The sheet guards of a sealing machine end in solid plastic pieces. Each piece needs something inside the guard to be screwed to, with no screw showing outside.

Work from the guard's inner face and its end edge. The guard is 1.2 mm steel, painted as a whole, and flat over at least 34 mm of its height. The plastic piece butts against the end edge. It has two holes for M4 screws that run along the guard, 9.8 mm behind the inner face and 15 mm apart in height; the screws are driven from inside, with heads 8 mm in diameter. Their midpoint is at least 17.5 mm from one edge of the flat and 16.5 mm from the other.

People pull the guard by its end pieces: allow 50 N along the guard. There are four a machine, at left and right ends, above and below; one part for all would be welcome. 3200 a year.

An angle does this: one leg is spot-welded to the guard's inner face, and the other stands across its end, flush with the edge. I make it of 1.2 mm DC01, the guard's own steel and thickness, which spot-welds well and takes the same paint. It is laser-cut and bent once.

The welded leg is 14 mm long. The standing leg reaches 16.8 mm in, 7 mm past the screws' centres. Its two 4.5 mm holes lie 9.8 mm from the guard, so an 8 mm screw head clears the welded leg by 4.6 mm.

The tab is 29 mm high, which fits the 34 mm flat. The holes lie evenly about its middle, so it can be turned over, and one part serves all four places.

A 50 N pull acts 8.6 mm from the bend: 430 N mm on a section of 29 x 1.2² / 6 = 7 mm³, or 62 MPa. That is well below yield.

The model, in build123d:

```python
"""Guard tab."""

import math
from build123d import *

def polar(r, angle, centre=(0, 0)):
    return centre[0] + r * math.cos(math.radians(angle)), centre[1] + r * math.sin(math.radians(angle))


SIDES = (-1, 1)  # below and above the tab's middle
CLEAR = {3: 3.4, 4: 4.5, 5: 5.5, 6: 6.6, 8: 9, 10: 11, 12: 13}  # clearance holes
GUARD_D = 55
GUARD_T = 1.2
CAP_SCREW_Y = -44
CAP_SCREW_Z = (18, 33)
GUARD_TAB_Y, GUARD_TAB_Z = GUARD_T - GUARD_D, sum(CAP_SCREW_Z) / 2


def side(x):
    """Sketches in y and z, seen from the right."""
    return Plane.YZ.offset(x)


def level(z):
    return Plane.XY.offset(z)


def outline(plane, points):
    """A closed outline through (u, v), or (u, v, corner radius)."""
    with BuildSketch(plane) as sketch:
        Polygon(*[p[:2] for p in points], align=None)
        for p in points:
            if len(p) > 2:
                fillet(sketch.vertices().sort_by_distance((*p[:2], 0))[0], p[2])
    return sketch.sketch


def folded(plane, t, points):
    """The section of a bent sheet that lies to the left of the points; a third number is an inside radius other than t."""
    ways = [math.atan2(b[1] - a[1], b[0] - a[0]) for a, b in zip(points, points[1:])]
    near, far = [], []
    for p, before, after in zip(points, [ways[0], *ways], [*ways, ways[-1]]):
        bend = (after - before + math.pi) % math.tau - math.pi
        across = polar(t / math.cos(bend / 2), math.degrees(before + bend / 2) + 90, p)
        r = p[2] if len(p) > 2 else t
        near.append((*p[:2], r + t * (bend > 0)) if bend else p[:2])
        far.append((*across, r + t * (bend < 0)) if bend else across)
    return outline(plane, near + far[::-1])


def circles(plane, spots, d):
    with BuildSketch(plane) as sketch:
        with Locations(*spots):
            Circle(d / 2)
    return sketch.sketch


def cut(sketch, depth):
    """Cuts into the face that the sketch lies on."""
    extrude(sketch, amount=-depth, mode=Mode.SUBTRACT)


def drill(plane, spots, d, depth):
    cut(circles(plane, spots, d), depth)


y, half = CAP_SCREW_Y - GUARD_TAB_Y, CAP_SCREW_Z[1] - GUARD_TAB_Z
with BuildPart() as part:
    extrude(folded(level(0), GUARD_T, [(-14, 0), (0, 0), (0, y + 7)]), amount=half + 7, both=True)
    drill(side(0), [(y, s * half) for s in SIDES], CLEAR[4], GUARD_T)

result = part.part
```
